This open-topped tray holds a drone's eight lithium pouch cells, each 45 x 110 x 5.15 mm and together 0.5 kg, which stand on edge as a 42 mm stack that may swell by 10%; it slides nose first into a bay 53.2 mm wide and 48.8 mm high, under a 1.4 mm lid. Measured from the middle of the front face's lower edge, a board 46.8 mm wide and 1.6 mm thick stands 8 mm behind the front, its socket passes the front wall with a neck 22 mm wide and 8 mm high centred 42.5 mm up, and both must float by 0.4 mm; a latch hook 8 mm wide and 1.2 mm high bears 130 mm back, and the tail closes the rear at 134.5 mm, with 2.2 mm screws 14 mm to each side and 27 mm up and a flat lead 22.6 mm to the left and 41 mm up. Landings reach 3 g, a cell may fail hot, and 10,000 are needed a year.

A failing cell decides the material: flame-retardant PC-ABS, moulded with 1.4 mm walls. The tray is 53 mm wide at the rim, which leaves about 4 mm on each side of the stack for foam and swelling.

Every opening in the end walls is a notch that runs up to the rim: one for the socket, two for the tail's screws and one for the lead. Their sides lean by 3.5 degrees, so the two halves of the mould shut on each other and no slides are needed. The board and its socket are lowered in from above, together with the cells.

Pairs of ribs form 2.4 mm grooves for the 1.6 mm board, and the socket's notch is 0.8 mm wider than its neck. That gives the float.

The latch hook enters a recess 9 mm wide in the underside, closed by a raised roof inside. The hook holds the whole battery, about 0.6 kg with its case, boards and tail; at 3 g that pulls with 18 N, under 2 MPa on the hook's face. A chamfered nose and lower edges rounded by 2.1 mm lead the tray into the bay.

The model, in build123d:

```python
"""Battery tray. The nose points to -y, and left is +x. The origin lies 35 mm behind the brief's datum and 39 mm above it."""

import math
from build123d import *

DRAFT = 1
SHUT_OFF = 3.5  # lean of the faces on which the halves of a mould meet
CASE_ROUND = 0.7
RIB = 1.2
BOARD = 1.6
PLUG_LEVEL = 3.5
CASE_WALL = 1.4
BATTERY_HALF, BATTERY_Y, BATTERY_Z, BATTERY_NOSE = 26.5, (-35, 99.5), (-39, 9.5), (2, 4)
TAIL_SCREW = (14, -12)
PACK_BOARD_Y, PACK_BOARD_HALF, GROOVE_TOP, FLOAT = -25.4, 23.4, -24, 0.4  # board and socket float in the tray, to find the plug
SIDE_LEAD = (22.6, 2)
LATCH_Y = 95
LATCH_BARB = 1.2
LATCH_PLAY = 0.35


def tan(degrees):
    return math.tan(math.radians(degrees))


def both_sides(half):
    """The half of an outline at +x, and its mirror image."""
    return [*half, *[(-x, y) for x, y in reversed(half) if x]]


def shifted(line, by, closed=True):
    """A polygon or polyline with each side moved to its right."""
    out, count = [], len(line)
    for k, point in enumerate(line):
        sides = [(line[j % count], line[(j + 1) % count]) for j in (k - 1, k) if closed or 0 <= j < count - 1]
        normals = [Vector(b[1] - a[1], a[0] - b[0]).normalized() for a, b in sides]
        moved = Vector(point) + (normals[0] + normals[-1]) * (by / (1 + normals[0].dot(normals[-1])))
        out.append((moved.X, moved.Y))
    return out


def grown(outline, by):
    area = sum(a[0] * b[1] - a[1] * b[0] for a, b in zip(outline, [*outline[1:], outline[0]]))
    return shifted(outline, by if area > 0 else -by)


def rectangle(x0, x1, y0, y1):
    return [(x0, y0), (x1, y0), (x1, y1), (x0, y1)]


def prism(outline, start, end, draft=0.0, plane=Plane.XY):
    """An outline at start that narrows by the draft on its way to end."""
    ends = ((outline, start), (grown(outline, -abs(end - start) * tan(draft)), end))
    wires = [Wire.make_polygon([plane.from_local_coords((u, v, w)) for u, v in points]) for points, w in ends]
    if not draft:
        return Solid.extrude(Face(wires[0]), plane.z_dir * (end - start))
    low, high = ([plane.from_local_coords((u, v, w)) for u, v in points] for points, w in ends)
    flanks = [Face(Wire.make_polygon([low[k - 1], low[k], high[k], high[k - 1]])) for k in range(len(low))]
    return Solid(Shell([*map(Face, wires), *flanks])).fix()


def pocket(outline, floor, mouth, draft, radius, plane=Plane.XY, rounded=("floor", "corners")):
    """An outline at floor that widens by the draft on its way to mouth, rounded along its floor and up its corners."""
    solid = prism(outline, floor, mouth, -draft, plane)
    levels = [{"floor": floor, "corners": (floor + mouth) / 2}[name] for name in rounded]
    return solid.fillet(radius, [edge for edge in solid.edges() if any(abs(plane.to_local_coords(edge @ 0.5).Z - z) < 0.01 for z in levels)])


def left_and_right(solids):
    return [*solids, *[s.mirror(Plane.YZ) for s in solids]]


LID_Z = BATTERY_Z[1] - CASE_WALL
BATTERY_PLAN = both_sides([(BATTERY_HALF - BATTERY_NOSE[0], BATTERY_Y[0]), (BATTERY_HALF, BATTERY_Y[0] + BATTERY_NOSE[1]), (BATTERY_HALF, BATTERY_Y[1])])
CATCH_Y = LATCH_Y - LATCH_PLAY


def tray_body(depth):
    """The tray as a solid, that far under its skin. Its rounded lower edges lead it into the bay."""
    floor = BATTERY_Z[0] + depth
    return pocket(grown(BATTERY_PLAN, -depth - (LID_Z - floor) * tan(0.5)), floor, LID_Z, 0.5, CASE_ROUND + CASE_WALL - depth)


def battery_tray_room():
    """The tray's hollow with the grooves of the board, and the notches for the socket, the lead and the tail's screws."""
    front, rear = BATTERY_Y
    x, z = TAIL_SCREW
    groove = PACK_BOARD_Y - BOARD - FLOAT, PACK_BOARD_Y + FLOAT
    ribs = [prism(rectangle(PACK_BOARD_HALF - 1.6, 30, *y), GROOVE_TOP, BATTERY_Z[0], -0.5) for y in ((groove[0] - RIB, groove[0]), (groove[1], groove[1] + RIB))]
    with BuildPart() as room:
        add(tray_body(CASE_WALL))
        add(left_and_right(ribs), mode=Mode.SUBTRACT)
        add(prism(rectangle(-5.7, 5.7, CATCH_Y - 1.2, rear), BATTERY_Z[0], BATTERY_Z[0] + LATCH_BARB + 1.5, DRAFT), mode=Mode.SUBTRACT)  # roof over the catch
        add(left_and_right([prism(rectangle(x - 1.2, x + 1.2, rear - 4, rear + 1), z - 1.3, LID_Z + 1, -SHUT_OFF)]))
        add(prism(rectangle(SIDE_LEAD[0] - 1.5, SIDE_LEAD[0] + 1.2, rear - 4, rear + 1), SIDE_LEAD[1] - 3, LID_Z + 1, -SHUT_OFF))
        add(prism(rectangle(-11 - FLOAT, 11 + FLOAT, front - 1, front + 4), PLUG_LEVEL - 4 - FLOAT, LID_Z + 1, -SHUT_OFF))
    return room.part


def battery_tray_outside():
    with BuildPart() as tray:
        add(tray_body(0))
        add(prism(rectangle(-4.5, 4.5, CATCH_Y, BATTERY_Y[1] + 1), BATTERY_Z[0] - 1, BATTERY_Z[0] + LATCH_BARB + 0.3), mode=Mode.SUBTRACT)
    return tray.part


with BuildPart() as tray:
    add(battery_tray_outside())
    add(battery_tray_room(), mode=Mode.SUBTRACT)

result = tray.part
```
